A drone stands on two tubular hoops, side by side. This rail ties them together near their tops and carries an obstacle sensor at its middle.

- Each end is glued into a socket 20.3 mm in bore and 20 mm deep. The bottoms of the two sockets are 289 mm apart.
- A 3 mm spring pin crosses each socket, 134.5 mm from the rail's middle. Both pins are parallel.
- Another 3 mm pin, which locates the hoop, stands 4 mm out of the middle of each socket's bottom.
- The sensor's bracket is a slit collar for a 20 mm bar, 24 mm wide, at the middle.
- In a hard landing the hoops load the rail along its length with about 320 N.
- The sensor adds only a few newtons.
- Used outdoors; 200 a year.

The sockets and the collar already settle a 20 mm outside diameter and a length of 289 mm. What remains is the section and the material.

A solid bar would weigh 3.6 times as much as a tube with a 1.5 mm wall, and the load doesn't call for it. It would also need a hole in each end for the pin at the socket's bottom, which the tube's 17 mm bore clears. The tube has 87 mm² of metal, or 78 mm² across a pin hole, so 320 N gives about 4 MPa. The wall is there for handling and for the collar's grip rather than for strength.

I use 6061 tube, sawn to length and anodised against weather. The cross pins, tight in the rail and the sockets, set the distance between the hoops. The rail may therefore be sawn up to 0.5 mm short but not long, or its ends bottom before the pins' holes line up. Even if a pin alone takes the 320 N, it bears on 9 mm² of wall with about 36 MPa, which 6061 carries easily.

Two 3 mm holes go through both walls. They are drilled in a jig, since their spacing and direction must agree with the sockets at both ends.

CAD program (CadQuery, mm):

```python
"""Knee rail."""

import cadquery as cq

SPRING_PIN = 3
HOOP_Y = 160
SKID_D = 20
SKID_WALL = 1.5
CLAMP_GAP = 1
CLAMP_T = 15
RAIL_BOSS_L = 20
RAIL_L = 2 * (HOOP_Y - CLAMP_GAP / 2 - CLAMP_T)


def tube(d, wall, start, end):
    return (
        cq.Workplane("YZ")
        .workplane(offset=start)
        .circle(d / 2)
        .circle(d / 2 - wall)
        .extrude(end - start)
    )


RAIL_PIN_X = (RAIL_L - RAIL_BOSS_L) / 2

rail = (
    tube(SKID_D, SKID_WALL, -RAIL_L / 2, RAIL_L / 2)
    .copyWorkplane(cq.Workplane("XY", origin=(0, 0, SKID_D)))
    .pushPoints([(-RAIL_PIN_X, 0), (RAIL_PIN_X, 0)])
    .hole(SPRING_PIN)
)

result = rail
```
